- Curved wall against which three rollers squeeze a silicone tube in a small dosing pump. It comes off by hand for a new tube, once the clamp below is released.
- Datum: the motor axis; y up, z out from the mounting panel.
- Base plate below it: face at z 8, outline x ±27, y -26.5 to 30.5. Two 3 mm dowels at x ±21, y 25 stand up to z 16.
- Rollers reach 18.4 mm radius and span z 8.6–17.6. A 33 mm disc covers them, z 17.7–23.
- Tube: 4 mm outside, 2 mm bore, centred at z 13.1. It arrives and leaves downwards at x ±18, and needs its two walls squeezed by 20%.
- The clamp, with its top at y -7, has a step facing the panel at z 15.1, over y -13 to -7. One screw presses it down.
- Peak torque 0.4 N·m, or 22 N along the tube.
- 150 a year.

The squeeze sets the bore. Two 1 mm walls pressed to 80% leave 1.6 mm, so the track's radius is 18.4 + 1.6 = 20 mm. An error here changes the dose, so the part is milled from acetal, with track and dowel holes cut in one set-up. Acetal is also smooth against the tube.

The dowel holes are 3.1 mm and 9 mm deep: the block slips on by hand, and the dowels take the rollers' push.

No screw of its own is needed. Two ears, 7 mm wide, run down to y -12.5 under the clamp's step and end at z 15.1, so the clamp's screw holds both.

A lip of 18 mm radius starts at z 18.2. It stops the tube creeping outwards, clears the rollers' ends by 0.6 mm, and leaves 1.5 mm round the disc. A 1.5 mm chamfer at the panel side leads the track over the tube. Below the axis the walls run straight, so the tube leaves without a kink.

CAD program (FreeCAD, mm):

```python
"""Pump track. It slips onto two dowels, which carry the rollers' push, and the tube clamp holds it down by its ears: the one front screw opens the whole head."""

import FreeCAD as App
import Part
from FreeCAD import Vector

TUBE_D = 4
HEAD_W = 54
HEAD_TOP = 30.5
HEAD_D = 23
HEAD_R = 5
HEAD_EDGE = 1.5
HEAD_BEVEL = 3.5
SPLIT_Y = -6
PLATE_T = 8
TRACK_R = 20
LIP_R = 18
LIP_T = 4.8
TRACK_DOWELS = [(-21, 25), (21, 25)]
DOWEL_SLIP = 3.1
DOWEL_SLIP_H = 9
TRACK_LEAD_IN, EAR_Y = 1.5, -12.5  # the track's two ears lie under the tube clamp
CARRIER_Z = 5.5
CARRIER_T = 3
DISC_Z = 17.7
TUBE_Z = (CARRIER_Z + CARRIER_T + DISC_Z) / 2
GRIP_Z = TUBE_Z + TUBE_D / 2
EPS = 0.01


def block(x0, x1, y0, y1, z0, z1):
    return Part.makeBox(x1 - x0, y1 - y0, z1 - z0, Vector(x0, y0, z0))


def rods(points, d, z0, z1):
    return [Part.makeCylinder(d / 2, z1 - z0, Vector(x, y, z0)) for x, y in points]


def side_bevels():
    """The two corners that are taken off the head's front, seen from below."""
    corners = [(HEAD_W / 2 - HEAD_BEVEL, HEAD_D), (HEAD_W / 2, HEAD_D - HEAD_BEVEL), (HEAD_W / 2, HEAD_D)]
    points = [Vector(x, -HEAD_W, z) for x, z in corners]
    bevel = Part.Face(Part.makePolygon(points + points[:1])).extrude(Vector(0, 2 * HEAD_W, 0))
    return [bevel, bevel.mirror(Vector(0, 0, 0), Vector(1, 0, 0))]


def track():
    """The straight-sided slot with a round end that the rollers run in."""
    a = Vector(TRACK_R, EAR_Y, PLATE_T)
    b = Vector(TRACK_R, 0, PLATE_T)
    c = Vector(-TRACK_R, 0, PLATE_T)
    d = Vector(-TRACK_R, EAR_Y, PLATE_T)
    outline = Part.Wire([
        Part.LineSegment(a, b).toShape(),
        Part.Arc(b, Vector(0, TRACK_R, PLATE_T), c).toShape(),
        Part.LineSegment(c, d).toShape(),
        Part.LineSegment(d, a).toShape(),
    ])
    return Part.Face(outline).extrude(Vector(0, 0, HEAD_D - LIP_T - PLATE_T))


part = block(-HEAD_W / 2, HEAD_W / 2, SPLIT_Y, HEAD_TOP, PLATE_T, HEAD_D)
corners = [e for e in part.Edges if e.CenterOfMass.y > HEAD_TOP - EPS and abs(e.CenterOfMass.x) > HEAD_W / 2 - EPS]
part = part.makeFillet(HEAD_R, corners)
rim = [e for e in part.Edges if e.CenterOfMass.z > HEAD_D - EPS and e.CenterOfMass.y > SPLIT_Y + 1]
part = part.makeFillet(HEAD_EDGE, rim)
part = part.cut(side_bevels())
part = part.fuse(block(-HEAD_W / 2, HEAD_W / 2, EAR_Y, SPLIT_Y, PLATE_T, GRIP_Z)).removeSplitter()
part = part.cut(track())
part = part.cut(Part.makeCylinder(LIP_R, HEAD_D - PLATE_T, Vector(0, 0, PLATE_T))).removeSplitter()
lead_in = [
    e for e in part.Edges
    if e.CenterOfMass.z < PLATE_T + EPS and max(abs(e.CenterOfMass.x), e.CenterOfMass.y) < TRACK_R + 1
]
part = part.makeChamfer(TRACK_LEAD_IN, lead_in)
part = part.cut(rods(TRACK_DOWELS, DOWEL_SLIP, PLATE_T, PLATE_T + DOWEL_SLIP_H))

result = part
Part.show(result)
```
